An air cylinder lifts a heating bar against two adjustable stops. This piece holds the stops and covers the lift.

Datum: the top of the lift's stand, on its centreline, at the front of its cheeks; y rearward, z up. The stand is 56 wide and 40 deep, with M4 threads at x ±23, y 6 and 34. The stops are M10 x 1 shock absorbers, upright at x ±40, y −21. Their lower ends stand at z −38, adjustable by 2 mm either way. Each is threaded for 52 mm from there up and has a lock nut 3 high, set from above.

The lift pushes up with as much as 480 N, shared by both stops. Its copper arms, between and behind the stops, rise to z −18 at most and must not touch. Its slide runs between the stand's cheeks, from y −0.5 back, and rises to z −0.5 at most. The front is in the operator's view. Build rate: 200 a year.

The stops stand 21 mm ahead of the stand, so the lift tries to tip the block about its rear edge. The front screws then carry 480 x 61/(2 x 34) = 430 N each, well within M4.

It is milled from one piece of 6061-T6. A 9 mm roof lies on the stand. Bending at the front screws, less their counterbores, gives 480 x 27/553 = 23 MPa.

In front of the cheeks an apron hangs down to z −17, 1 mm above the arms at their highest. From its foot an ear, 8 mm thick, reaches out on each side with the M10 x 1 thread. With ears level with the roof, the lock nut would end at z 12, just where the thread ends once a stop is set 2 mm down. Low ears leave thread to spare. Each ear bends with 240 x 12 mm on an 18 x 8 section, or 15 MPa. Its inside corner has a 5.5 mm radius.

CAD program (build123d, mm):

```python
"""Lower block. The origin is at the front of the apron, 30 mm ahead of the brief's datum; x and z are the same."""

from itertools import product as combinations
from build123d import *

UP, DOWN, LEFT, RIGHT, FRONT, BACK = (Vector(v) for v in [(0, 0, 1), (0, 0, -1), (-1, 0, 0), (1, 0, 0), (0, -1, 0), (0, 1, 0)])
CUT = Mode.SUBTRACT


def both(size, middle=0):
    return middle - size, middle + size


def grid(x, y, z):
    """Every combination of the given coordinates."""
    return list(combinations(*(v if isinstance(v, (tuple, list)) else (v,) for v in (x, y, z))))


CLEAR = {3: 3.4, 4: 4.5, 5: 5.5, 6: 6.6}
SEAT, SEAT_DEPTH = {3: 6.0, 4: 7.5, 5: 9.0}, {3: 3.5, 4: 4.5, 5: 5}
GUIDE = {"15C": dict(rail=(15, 10), block=(32, 16, 42), holes=(25, 20), pitch=40, m=4, rail_thread=7, block_thread=4),
         "9H": dict(rail=(9, 6.5), block=(20, 10, 40), holes=(15, 16), pitch=20, m=3, rail_thread=5.5, block_thread=3)}
GUIDE["15H"] = {**GUIDE["15C"], "block": (32, 16, 59), "holes": (25, 25)}
GUIDE_H = GUIDE["15C"]["block"][1]
SHOCK_D = 10
LIFT_Y = -192
LIFT_SPAN = (-28, 44)
EAR_X, EAR_Y, EAR_HALF = 40, 11, 9
STAND_Y = LIFT_Y + LIFT_SPAN[1] + GUIDE_H
STAND_HALF = 28
STAND_T = 12
CHEEK_X = 23
STAND_SCREWS = grid(both(CHEEK_X), (-22, 6), 0)
HOOD_T, APRON, EAR_T = 9, (26, 26), 8           # the lower block: roof; depth and height of its apron; ears
HOOD_Y = LIFT_Y + EAR_Y - EAR_HALF


def facing(at, face, heading=None):
    """A place whose z stands on a face."""
    return Plane(at, heading or (BACK if abs(face.X) > 0.5 else RIGHT), face).location


def outline(corners):
    """A polygon; a third number rounds its corner."""
    with BuildSketch() as shape:
        Polygon(*[c[:2] for c in corners], align=None)
        for u, v, *radius in corners:
            if radius:
                fillet(shape.vertices().sort_by_distance((u, v, 0))[0], radius[0])
    return shape.sketch


def mirrored(half):
    """A symmetric outline from its right half."""
    return half + [(-c[0], *c[1:]) for c in reversed(half)]


def prism(axis, corners, span, mode=Mode.ADD):
    """Extrudes an outline along x, y or z."""
    plane, way = {"x": (Plane.YZ.offset(span[0]), RIGHT), "y": (Plane.XZ.offset(-span[0]), BACK), "z": (Plane.XY.offset(span[0]), UP)}[axis]
    extrude(plane * outline(corners), span[1] - span[0], way, mode=mode)


def block(x, y, z, mode=Mode.ADD):
    with Locations((min(x), min(y), min(z))):
        Box(*(abs(b - a) for a, b in (x, y, z)), align=Align.MIN, mode=mode)


def rod(points, way, d, length, mode=Mode.ADD):
    with Locations(*[facing(p, way) for p in points]):
        Cylinder(d / 2, length, align=(Align.CENTER, Align.CENTER, Align.MIN), mode=mode)


def drill(points, face, d, depth):
    rod(points, -face, d, depth, CUT)


def counterbore(points, face, m, depth, seat):
    drill(points, face, CLEAR[m], depth)
    drill(points, face, SEAT[m], seat)


def moved(points, x=0, y=0, z=0):
    return [(p[0] + x, p[1] + y, p[2] + z) for p in points]


HOOD_SCREWS = moved(STAND_SCREWS, y=STAND_Y - HOOD_Y, z=HOOD_T)
EAR_TOP = HOOD_T - APRON[1] + EAR_T

low = HOOD_T - APRON[1]
with BuildPart() as hood:
    block(both(STAND_HALF), (0, STAND_Y + STAND_T - HOOD_Y), (0, HOOD_T))
    block(both(STAND_HALF), (0, APRON[0]), (low, 0))
    prism("z", mirrored([(EAR_X + EAR_HALF, 0), (EAR_X + EAR_HALF, 2 * EAR_HALF), (STAND_HALF, 2 * EAR_HALF, 5.5), (STAND_HALF, APRON[0])]),
          (low, EAR_TOP))
    drill(grid(both(EAR_X), EAR_HALF, EAR_TOP), UP, SHOCK_D, EAR_T)    # M10 x 1
    counterbore(HOOD_SCREWS, UP, 4, HOOD_T, SEAT_DEPTH[4])

result = hood.part
```
